- Job: clamp a small camera into the forehead of a robot head, working from the front.
- The camera's lens barrel has an M12 × 0.5 thread. It stands 11.5 mm out from the camera's body, which is the datum.
- A bezel sits over the barrel. Its seat for this part is 6 mm from the datum, with a 12.2 mm hole and a recess 17 mm across and 4 mm deep round it.
- The barrel's tip must stay free, so that nothing shades the lens.
- Load: a 9 g camera on a nodding head, plus the force of tightening by hand. A lens spanner is the tool at hand.
- One a year, used indoors and visible from close up.

With a thread already on the barrel, a round nut is all that the clamp needs. A hexagon nut would leave no room for a socket in a 17 mm recess.

The ring is 16 mm outside, which leaves 0.5 mm a side in the recess and a bearing face nearly 2 mm wide round the 12.2 mm hole. It is 4.5 mm long, so nine turns of the fine thread engage. Its front ends 10.5 mm from the camera's body, 1 mm behind the barrel's tip, and so can't enter the view.

A slot 1.5 mm wide and 0.8 deep crosses the front face for the lens spanner. That face stands 0.5 mm out of the bezel, where the tool reaches it easily. The outer front edge has a 0.4 mm chamfer.

I turn and tap it from 6061 bar, since a 0.5 mm pitch wants a cut metal thread, and then mill the slot.

The model, in build123d:

```python
"""Lock ring. z = 0 is its back face, on the bezel's seat 6 mm in front of the camera's body; z points forward."""

from build123d import *

LOCK_RING_D, LOCK_RING_L, LOCK_RING_EDGE = 16, 4.5, 0.4
LOCK_SLOT_W, LOCK_SLOT_DEPTH = 1.5, 0.8  # for a lens spanner
CAMERA_LENS_D = 12
UP, DOWN = (Align.CENTER, Align.CENTER, Align.MIN), (Align.CENTER, Align.CENTER, Align.MAX)
CUT = Mode.SUBTRACT

r = LOCK_RING_D / 2
with BuildPart() as ring:
    Cylinder(r, LOCK_RING_L, align=UP)
    chamfer(ring.edges().sort_by(Axis.Z)[-1], LOCK_RING_EDGE)
    Hole(CAMERA_LENS_D / 2)  # M12 x 0.5
    with Locations((0, 0, LOCK_RING_L)):
        Box(LOCK_RING_D, LOCK_SLOT_W, LOCK_SLOT_DEPTH, align=DOWN, mode=CUT)

result = ring.part
```
